A robot's hip case has two printed nylon walls. Eight M4 bolts run through both cases into the frame, and each needs a part that spaces the walls and keeps their bearings in line.

Measured from the frame's face:
- the inner wall has a 6 mm reamed hole from 0 to 5; at half the bolts, 1 to 5 is an aluminium plate let into it;
- the outer wall has a 6 mm hole that starts at 48 and opens at 52.5 into a 90 degree countersink, 9 mm across at the wall's outside, which is at 54;
- the bolt's 90 degree countersunk head, 9 mm across, lies flush at 54.

The bolt must stay tight for years, though nylon creeps. A snatched lift puts about 25 N across each bolt. Forty pieces a year.

The part locates and clamps at once, so it is a stepped sleeve, turned from aluminium bar and drilled from both ends. A 4.3 mm bore clears the bolt.

Spigots of 5.98 mm enter the 6 mm holes with 0.02 of play, which lines up the two walls. Between them the body is 9 mm across, and its shoulders at 5 and 48 set the walls' distance.

The outer spigot ends at 52.2, below the outside, and its mouth is countersunk to the same cone as the bolt's head. The nylon's countersink lies on that cone too, so the head bears on metal only if the nylon doesn't stand proud. At 1 kN the head would squeeze the nylon's 35 mm2 ring, about 5 mm deep and of 1700 N/mm2 modulus, by only 0.08 mm, so a print 0.1 proud would keep it off the sleeve. The wall's countersink must therefore be finished with the sleeve in place, until the cutter just touches the sleeve's mouth. Then the clamping force runs down the sleeve, not through the outer wall. Only the inner wall's nylon stays squeezed, 5 mm of it or 1, and its creep is still to be tested. The inner spigot stops 0.1 short of the frame's face. So the shoulder, and not the tip, presses the inner wall onto the frame.

The model, in build123d:

```python
"""Case sleeve. Its outer end is countersunk, so that the bolt's head bears on metal.

Z runs outward from the robot's middle; the frame's face is at 76.
"""

from build123d import *

PLATE_OUT = 130
POST_D = 9
SLEEVE_BORE, SLEEVE_HOLE, SLEEVE_PLAY, SLEEVE_SEAT, SLEEVE_ENDS = 4.3, 6, 0.02, 124, (76.1, 128.2)
DRIVE_OUT = 81


def turned(points):
    """Half a section (radius, height), to revolve about Z."""
    with BuildSketch(Plane.XZ) as half:
        Polygon(*points, align=None)
    return half.sketch


(low, high), bore, spigot, r = SLEEVE_ENDS, SLEEVE_BORE / 2, (SLEEVE_HOLE - SLEEVE_PLAY) / 2, POST_D / 2
mouth = 1.12 * 4 - (PLATE_OUT - high)
with BuildPart() as sleeve:
    revolve(turned([(bore, low), (spigot - 0.4, low), (spigot, low + 0.4), (spigot, DRIVE_OUT), (r, DRIVE_OUT), (r, SLEEVE_SEAT), (spigot, SLEEVE_SEAT), (spigot, high),
                    (mouth, high), (bore, high - mouth + bore)]), Axis.Z)

result = sleeve.part
```
